A small gear motor in a robotic finger turns a lead screw beside it through a pair of spur gears. You have the motor's gear.

Measured from the motor's face, its 3 mm shaft has a flat, 1 mm from the axis, that runs from 4.3 mm to the shaft's end at 10.5 mm. That end has a 0.3 mm chamfer. The housing between the motor and your gear reaches to 4.1 mm. The mating brass gear has 30 teeth of module 0.4, 20° pressure angle. It lies between 4.5 and 7.5 mm from the face, on an axis 10 mm away.

The shaft gives up to 126 N mm, at 840 rpm unloaded, in both directions, with grease. The two screws that hold the motor sit 4.5 mm either side of the shaft, behind your gear, so it must come off with a hand tool and go back to the same place. We use 1,000 a year.

The centre distance settles the teeth: 2 × 10 / 0.4 − 30 = 20, a pitch diameter of 8 mm. The teeth are thinned by 0.04 mm for backlash.

The tooth load is 126 / 4 = 32 N. Over the 3 mm of shared width that bends a tooth with about 32 / (3 × 0.4 × 0.32) = 83 MPa, which 303 stainless stands. It turns and hobs well from bar, and the brass gear runs on it without seizing.

The toothed part is 3.3 mm wide, so it covers the mating gear with 0.2 mm over on one side and 0.1 mm on the other. It stops against the end of the shaft's flat, to have the same place every time, 4.3 − 4.1 = 0.2 mm clear of the housing. That is why the bore has no lead-in at this end: one of 0.3 mm would be 3.6 mm across at the end face, and cut away the edge that meets the 3 mm shaft there. The gear would be free to slide 0.3 mm too far, and after 0.2 mm it would rub on the housing.

The bore is 3.02 mm with a matching flat, so the flat carries the torque. A hub 6.8 mm across and 2.9 mm long, on the side away from the motor, takes an M2 set screw onto the flat. Loosening it frees the gear and uncovers the motor's screws. The bore's edge toward the motor is broken by 0.1 mm at most, to keep the stop. The chamfer on the shaft's end helps the gear on.

The model, in FreeCAD:

```python
"""Pinion. The pinion's set screw frees it, and with it the motor's screws.
Origin on the axis where the teeth meet the hub, 7.6 mm from the motor's face; z points toward the motor."""

import math
import FreeCAD as App
import Part
from FreeCAD import Vector

BOND = 0.02
GEAR_W = 3
MODULE, PINION_TEETH, BACKLASH = 0.4, 20, 0.04
SHAFT_D = 3
SHAFT_FLAT = 1
HUB_D, HUB_SCREW_Z = 6.8, -1.4
X = Vector(1, 0, 0)
Z = Vector(0, 0, 1)


def gear_face(module, teeth, backlash):
    """Involute teeth of 20 degrees, the first one on +x."""
    pitch = module * teeth / 2
    base, tip, root = pitch * math.cos(math.radians(20)), pitch + module, pitch - 1.25 * module

    def involute(r):
        a = math.acos(min(base / r, 1))
        return math.tan(a) - a

    def half(r):
        return (math.pi * module / 2 - backlash) / (2 * pitch) + involute(pitch) - involute(r)

    def polar(r, a):
        return Vector(r * math.cos(a), r * math.sin(a), 0)

    def spline(points):
        curve = Part.BSplineCurve()
        curve.interpolate(points)
        return curve.toShape()

    radii = [root + (tip - root) * k / 5 for k in range(6)]
    step = math.tau / teeth
    edges = []
    for k in range(teeth):
        a = k * step
        edges += [spline([polar(r, a - half(r)) for r in radii]),
                  Part.Arc(polar(tip, a - half(tip)), polar(tip, a), polar(tip, a + half(tip))).toShape(),
                  spline([polar(r, a + half(r)) for r in radii[::-1]]),
                  Part.Arc(polar(root, a + half(root)), polar(root, a + step / 2), polar(root, a + step - half(root))).toShape()]
    return Part.Face(Part.Wire(edges))


def shaft_bore(z0, z1):
    """Slides on the motor's shaft or the lead screw, with its flat."""
    round_bore = Part.makeCylinder((SHAFT_D + BOND) / 2, z1 - z0, Vector(0, 0, z0))
    flat = Part.makeBox(SHAFT_D + SHAFT_FLAT + BOND / 2, 2 * SHAFT_D, z1 - z0, Vector(-SHAFT_D, -SHAFT_D, z0))
    return round_bore.common(flat)


def hub_hole():
    """M2 set screw, from outside the hub to just past the shaft's flat."""
    diameter, depth = 2, HUB_D / 2 - SHAFT_FLAT + 0.1
    return Part.makeCylinder(diameter / 2, depth + 0.2, Vector(HUB_D / 2 + 0.2, 0, HUB_SCREW_Z), -X)


teeth, width, hub = PINION_TEETH, GEAR_W + 0.3, 2.9  # teeth, width, length of the hub
gear = gear_face(MODULE, teeth, BACKLASH).extrude(Z * width)
gear = gear.fuse(Part.makeCylinder(HUB_D / 2, hub, Vector(0, 0, -hub)))
gear = gear.cut(hub_hole())
# No lead-in: the bore's edge toward the motor stops on the end of the shaft's flat. Break it by 0.1 at most
gear = gear.cut(shaft_bore(-hub, width))

result = gear.removeSplitter()
Part.show(result)
```
